- Seals the gap to the floor behind a robot vacuum's suction mouth, so that air and grit enter from the front instead of passing under.
- Mouth: 90 mm wide.
- Mount: an upright plastic face just behind the mouth, 98 mm wide and reaching from 4.5 to 9.5 mm above the floor. Glue is allowed.
- Motion: dragged over hard floor, joints and rugs at 0.3 m/s, forwards and backwards; it must fold over sills as the robot climbs them, and spring back.
- Environment: dust, damp floors, cleaning agents, traces of kitchen grease.
- Need: 50,000 a year, at the lowest price.

A strip that folds both ways and comes back needs no shape beyond a rectangle, so it is cut from 1 mm rubber sheet with a steel-rule die. That die costs far less than a mould. NBR stands the grease and detergent.

It is 98 wide, the whole width of the mounting face, and so passes the 90 mouth by 4 at each end.

The upper edge lies 9.3 above the floor, 0.2 under the top of the face, so it can't stick out when glued on slightly high. From there it is 8.8 tall. The glued part is 4.8 tall, and 4.0 hangs free to bend.

The lower edge stays 0.5 off a hard floor: close enough to hold back grit, yet without constant rubbing, which would wear the edge and brake the robot. The corners are rounded by 1 so that they don't start to peel.

The model, in FreeCAD:

```python
"""Inlet lip, drawn lying flat: x runs across the mouth, y is the height above the floor, and z goes through the sheet from its glued face."""

import FreeCAD as App
import Part
from FreeCAD import Vector

UNDER = 9.5
MOUTH_X = 45.0


def pad(x0, x1, y0, y1, start, end, corner):
    box = Part.makeBox(x1 - x0, y1 - y0, end - start, Vector(x0, y0, start))
    uprights = [e for e in box.Edges if e.BoundBox.ZLength > (end - start) / 2]
    return box.makeFillet(corner, uprights)


lip = pad(-MOUTH_X - 4, MOUTH_X + 4, 0.5, UNDER - 0.2, 0, 1, 1)

result = lip
Part.show(result)
```
